Please design the vessel of a 100 mL laboratory reagent bottle. Take the plane of its mouth as datum.

A tapered stopper closes it. Its cone is 29.2 mm across at the datum, narrows by 1 mm in every 10 and runs 24 mm down; the standard joint (NS 29/22) is the first 22 mm. The seat must stop, hold and seal the stopper. Its head is 49 mm across and stays 6 mm above the datum.

The vessel holds 100 mL below the neck and at least 106 mL below the plug. It stands in a tray cell 58 mm square, may be 108 mm high and weighs at most 118 g. Users must see the contents, which include ethanol, and pour them cleanly. It is sterilised at 160 °C in dry heat, with the stopper out and in steps under 40 K. A palm on the stopper can spread the dry socket with about 560 N in all. We need 50,000 a year.

The contents must stay visible, and the seat must keep its size through 160 °C, so I use soda-lime glass, blown in a split mould and annealed.

A body of 51.5 mm with a 2.2 mm wall has a bore of 1,742 mm², so 100 mL stands at 61.7 mm, at the foot of the shoulder. The height is 95 mm. Heel, shoulder and cove are rounded to keep the blown wall even, and the base is pushed up 1 mm so that the bottle stands on a ring.

Blowing can't hold the taper, so the bore carries 0.3 mm of stock a side and is ground. It opens out below the seat, where the tool runs out. The mouth is ground to a 0.6 mm round, which leads the stopper in.

The neck is 34 mm outside. Spread over the seat, 560 N gives about 0.29 MPa, and 0.29 × 15.7 / 2.6 = 1.8 MPa of hoop stress below the lip. The 42.5 mm lip stiffens the mouth and cuts off the stream.

CAD program (CadQuery, mm):

```python
"""Bottle, with z = 0 at the standing ring; the brief's datum, the plane of the mouth, is at z = HEIGHT."""

from math import cos, radians, tan
import cadquery as cq

JOINT_D = 29.2
JOINT_L = 22
TAPER = 1 / 10  # on the diameter
STOCK = 0.3  # a side, ground off socket and cone; covers the scatter of hot glass
RUN_OUT = 2  # of the wheel past the joint
BODY_R = 51.5 / 2
HEIGHT = 95
HEEL = 4
SHOULDER = 13
SHOULDER_SLOPE = 33  # degrees
NECK_R = 17
NECK_Z = 72  # where the slope of the shoulder meets the neck
NECK_COVE = 4
LIP_R = 21.25
LIP_T = 4
LIP_EDGE = 1
MOUTH_EDGE = 0.6  # ground with the socket; leads the stopper in
WALL = 2.2  # 100 mL stand at the foot of the shoulder
FLOOR_Z = 4  # inside, above the standing ring
PUSH_UP = 1
RING_R = 19  # inner edge of the standing ring
INNER_ROUND = 4  # at heel and throat


def joint_r(depth):
    """Radius of the ground taper at a depth below its wide end."""
    return (JOINT_D - depth * TAPER) / 2


def rise(run, degrees):
    return run * tan(radians(degrees))


def shoulder_z(r, inset=0):
    """Height of the shoulder's slope at a radius, outside or some way into the glass."""
    return NECK_Z - rise(r - NECK_R, SHOULDER_SLOPE) - inset / cos(radians(SHOULDER_SLOPE))


THROAT_Z = shoulder_z(joint_r(JOINT_L), WALL)
BOTTLE_OUTSIDE = [
    (0, PUSH_UP),
    (RING_R / 2, PUSH_UP, 2 * RING_R),
    (RING_R, 0, RING_R),
    (BODY_R, 0, HEEL),
    (BODY_R, shoulder_z(BODY_R), SHOULDER),
    (NECK_R, NECK_Z, NECK_COVE),
    (NECK_R, HEIGHT - LIP_T, LIP_EDGE),
    (LIP_R, HEIGHT - LIP_T, LIP_EDGE),
    (LIP_R, HEIGHT, LIP_EDGE),
    (0, HEIGHT),
]
BOTTLE_INSIDE = [
    (0, FLOOR_Z),
    (BODY_R - WALL, FLOOR_Z, INNER_ROUND),
    (BODY_R - WALL, shoulder_z(BODY_R - WALL, WALL), SHOULDER - WALL),
    (joint_r(HEIGHT - THROAT_Z) - STOCK, THROAT_Z, INNER_ROUND),
    (joint_r(0) - STOCK, HEIGHT, MOUTH_EDGE),
    (NECK_R, HEIGHT),
    (NECK_R, HEIGHT + RUN_OUT),
    (0, HEIGHT + RUN_OUT),
]
SOCKET = [
    (joint_r(JOINT_L + RUN_OUT), HEIGHT - JOINT_L - RUN_OUT),
    (joint_r(0), HEIGHT, MOUTH_EDGE),
    (NECK_R, HEIGHT),
]


def half_section(corners):
    """The face inside the corners, rounded where they give a radius."""
    points = [corner[:2] for corner in corners]
    section = cq.Sketch().polygon(points + points[:1])
    for r, z, radius in (corner for corner in corners if len(corner) == 3):
        nearest = cq.selectors.NearestToPointSelector((r, z, 0))
        section = section.reset().vertices(nearest).fillet(radius)
    return section.reset()


def turned(corners):
    """The solid of revolution about Z with this half section."""
    return cq.Workplane("XZ").placeSketch(half_section(corners)).revolve(360, (0, 0, 0), (0, 1, 0))


bottle = turned(BOTTLE_OUTSIDE).cut(turned(BOTTLE_INSIDE))
# Ground socket NS 29/22
bore = turned([(0, SOCKET[0][1]), *SOCKET, *BOTTLE_INSIDE[-2:]])
result = bottle.cut(bore)
```
